The bed of a sheet shear rests at its right end on a support on the inner face of an upright, and is slid there up to 3 mm front to back to set the blade gap; the support takes up to 2.8 kN, and 300 a year are wanted. Measured inward from that face, and to the front from the upright's middle, the bed covers 25 to 135 inward and ends 145 to the front, with a shoulder at 135 that must square and space the frame; its apron hangs from 37 to the front backwards. One M10 bolt comes down through the bed at 115 inward, 125 front, and another goes up into the bed at 65 inward, 85 front; the upright's front edge is at 80, and under the support stand a 12 mm lug, 40 to 52 front, and an 8 mm gusset 30 inward.

The bed must slide on a true face, and a welded plate is never true. I cut the shelf by laser from 12 mm S235 and, once it is welded, mill its top down to 10 mm and its inner end to length. That end meets the bed's shoulder, so it squares the frame and guides the bed.

The milling stops 20 mm from the upright. The strip left there keeps its full 12 mm for the weld, and the bed's end clears it by 5.

The bolt from above screws into an M10 thread in the shelf. The bolt from below passes a slot 11 wide with 3 mm of travel. The rear edge stops at 40, 3 mm short of the apron.

If the whole load sits on the inner end, the stress beside the gusset is 2,800 x 101 / (105 x 10² / 6) = 162 N/mm2, below the 235 yield.

The model, in build123d:

```python
"""Right shelf, z up. The origin is the rear corner of its underside, on the upright's face and 40 to the front of the upright's middle;
inward is -x and the front is -y. The constants give places in the whole shear: x from its middle, y from the upright's middle."""

from build123d import *

CORNER_R = 4
LAND = 5  # from the bed's end to the unmilled strip, and from the upright's front edge to the shelf's corner
FRAME_BOLT = 10  # M10, holds the bed to the shelf
POST_IN = 1060
POST_Y = 80
TABLE_X = 1010
TABLE_FRONT = -145
BED_END = 1035
BLOCK_W = 30
BLOCK_X = TABLE_X - BLOCK_W / 2
SHELF_T, SHELF_IN, SHELF_BACK = 10, 925, -40
SHELF_PLATE_T, SHELF_SEAT_END = 12, BED_END + LAND
BED_BOLTS = ((945, -125), (BLOCK_X, -85))  # the first goes down into the shelf, the second up into the bed
BED_SHIFT = 3  # travel of the second bolt in its slot
CLEAR = {6: 6.6, 8: 9, 10: 11, 12: 13.5}
ON = (Align.CENTER, Align.CENTER, Align.MIN)
side = 1
stock = 0

def local(x, y):
    return side * (x - POST_IN), y - SHELF_BACK

inner = SHELF_IN - stock
corners = [(POST_IN, SHELF_BACK), (inner, SHELF_BACK), (inner, TABLE_FRONT), (BED_END, TABLE_FRONT), (BED_END, -POST_Y - LAND), (POST_IN, -POST_Y)]
with BuildPart() as plate:
    with BuildSketch() as outline:
        Polygon(*[local(*corner) for corner in corners[::side]], align=None)
        fillet(outline.vertices().sort_by_distance((*local(BED_END, TABLE_FRONT), 0))[0], CORNER_R)
        with Locations(local(*BED_BOLTS[0])):
            Circle(FRAME_BOLT / 2, mode=Mode.SUBTRACT)
        with Locations(local(*BED_BOLTS[1])):
            SlotCenterToCenter(BED_SHIFT, CLEAR[FRAME_BOLT], rotation=90, mode=Mode.SUBTRACT)
    extrude(amount=SHELF_PLATE_T)
    with Locations((*local(0, SHELF_BACK), SHELF_T)):
        Box(2 * SHELF_SEAT_END, -2 * TABLE_FRONT, SHELF_PLATE_T, align=ON, mode=Mode.SUBTRACT)

result = plate.part
```
